Inside a vacuum chamber, an evaporator's head hangs on a beam from a short round stem. Design the lower half of the clamp that joins beam to stem. Lengths run from the stem's shoulder, heights from its axis.

- Stem: a neck 28 mm in diameter and 9.5 long, in front of a 34 mm shoulder.
- Upper clamp half: 51 mm wide, reaching 3 mm below the axis. Its two M6 bolts stand 19.5 mm either side, at 4.75 mm, and end 16 mm below the axis.
- Beam: 35 mm wide, 8 thick, top face 42.5 mm below the axis. It has countersunk holes for two vented M4 screws at 4.75 mm, 11 either side, and for one M6 at 19 mm, in the middle.
- Load: 30 N at 250 mm. The beam must not swing sideways.
- 3e-11 mbar, so no trapped air; baked at 230 °C.
- Yearly need: 40.

The load's moment decides the shape. The beam tips about the saddle's rear edge, so screws in the 9.5 mm plate alone, 4.75 mm from that edge, would share 30 x 250 / 4.75 = 1,580 N. A foot, 18 mm wide and 14 high, carries the M6 thread out to 19 mm, where the pull is about 400 N. The foot's root then sees 400 x 9.5 / (18 x 14² / 6) = 6 MPa.

Foot and plate are milled from one piece of stainless steel, which needs no coating in vacuum. The beam lies in a notch 35.4 mm wide, whose cheeks only guide it at assembly: 0.4 mm of play over their 9.5 mm would let the load swing about 0.4 x 250 / 9.5 = 10.5 mm either way. The three screws, tightened in the beam's countersinks, stop it swinging.

The upper face lies 5 mm below the axis, which leaves 2 mm between the clamp halves, so the bolts squeeze the neck before the halves can meet. The bolts' threads are blind; a 2 mm cross hole at the bottom of each lets the air out. The M4 threads are blind too, and let theirs out through the vented screws.

The part in build123d (millimetres):

```python
"""Clamp saddle."""

from typing import NamedTuple
from build123d import *

PITCH = {3: 0.5, 4: 0.7, 5: 0.8, 6: 1, 12: 1}
CLEAR = {3: 3.4, 4: 4.5, 5: 5.5, 6: 6.6}
SUNK = 2.24  # a countersunk head, in thread diameters
SIDES = (-1, 1)
LEAD_IN = 0.5
NECK_D = 28
CLAMP_X, CLAMP_T, CLAMP_W, CLAMP_BOLT_Y = 256.5, 9.5, 51, 19.5  # CLAMP_X, the stem's shoulder, and FOOT_SCREW_X count from the front of the evaporator's frame; the part's own z starts at the shoulder
SADDLE_TOP = -5
VENT_Z = -21
HEAD_LO, SHIM = -42, 0.5  # the head's underside, and the shim between head and beam
BEAM_W, BEAM_T, BEAM_TOP = 35, 8, HEAD_LO - SHIM
BEAM_SCREW_YS = (-11, 11)
FOOT_W, FOOT_H, FOOT_L, FOOT_SCREW_X = 18, 14, 16, 275.5  # the saddle's foot takes the head's moment
BEAM_LO = BEAM_TOP - BEAM_T
UP = (0, 0, 1)
PY = (0, 1, 0)
MY = (0, -1, 0)
BASE = (Align.CENTER, Align.CENTER, Align.MIN)


class Holes(NamedTuple):
    """Like holes: their mouths and the way in. A tapped hole's depth is that of its thread."""
    name: str
    places: list
    way: tuple
    d: float
    depth: float
    kind: str = "through"  # through or blind; flat, tapped, reamed, bored, chamfered or countersunk

    @property
    def core(self):
        return self.d - PITCH[self.d] if "tapped" in self.kind else self.d

    @property
    def core_depth(self):
        return self.depth + {"blind tapped": 2, "blind flat tapped": 1.5}.get(self.kind, 0) * PITCH.get(self.d, 0)

    @property
    def sink(self):
        if "chamfered" in self.kind:
            return self.d + 2 * LEAD_IN
        return SUNK * next(m for m in CLEAR if CLEAR[m] == self.d) if "countersunk" in self.kind else 0


def drill(table):
    for h in table:
        with Locations(*[Plane(origin=p, z_dir=h.way) for p in h.places]):
            Cylinder(h.d / 2, h.depth, align=BASE, mode=Mode.SUBTRACT)
            if h.core_depth > h.depth:
                Cylinder(h.core / 2, h.core_depth, align=BASE, mode=Mode.SUBTRACT)
            if h.kind == "blind":  # the drill's point
                with Locations((0, 0, h.depth)):
                    Cone(h.d / 2, 0, 0.3 * h.d, align=BASE, mode=Mode.SUBTRACT)
            if h.sink:
                Cone(h.sink / 2, h.d / 2, (h.sink - h.d) / 2, align=BASE, mode=Mode.SUBTRACT)


def span(u0, v0, u1, v1, mode=Mode.ADD):
    with Locations(((u0 + u1) / 2, (v0 + v1) / 2)):
        Rectangle(abs(u1 - u0), abs(v1 - v0), mode=mode)


SADDLE_NOTCH = BEAM_W + 0.4
SADDLE_HOLES = [Holes("vents", [(s * CLAMP_BOLT_Y, VENT_Z, 0) for s in SIDES], UP, 2, CLAMP_T),
                Holes("bolts", [(s * CLAMP_BOLT_Y, SADDLE_TOP, CLAMP_T / 2) for s in SIDES], MY, 6, 14, "blind tapped"),
                Holes("beam screws", [(y, BEAM_TOP, CLAMP_T / 2) for y in BEAM_SCREW_YS], PY, 4, 13.5, "blind tapped"),
                Holes("foot screw", [(0, BEAM_TOP, FOOT_SCREW_X - CLAMP_X)], PY, 6, FOOT_H, "through tapped")]

with BuildPart() as part:
    with BuildSketch():
        span(-CLAMP_W / 2, BEAM_LO, CLAMP_W / 2, SADDLE_TOP)
        Circle(NECK_D / 2, mode=Mode.SUBTRACT)
        span(-SADDLE_NOTCH / 2, BEAM_LO, SADDLE_NOTCH / 2, BEAM_TOP, Mode.SUBTRACT)
    extrude(amount=CLAMP_T)
    with BuildSketch(Plane.XY.offset(CLAMP_T)):
        span(-FOOT_W / 2, BEAM_TOP, FOOT_W / 2, BEAM_TOP + FOOT_H)
    extrude(amount=FOOT_L)
    drill(SADDLE_HOLES)

result = part.part
```
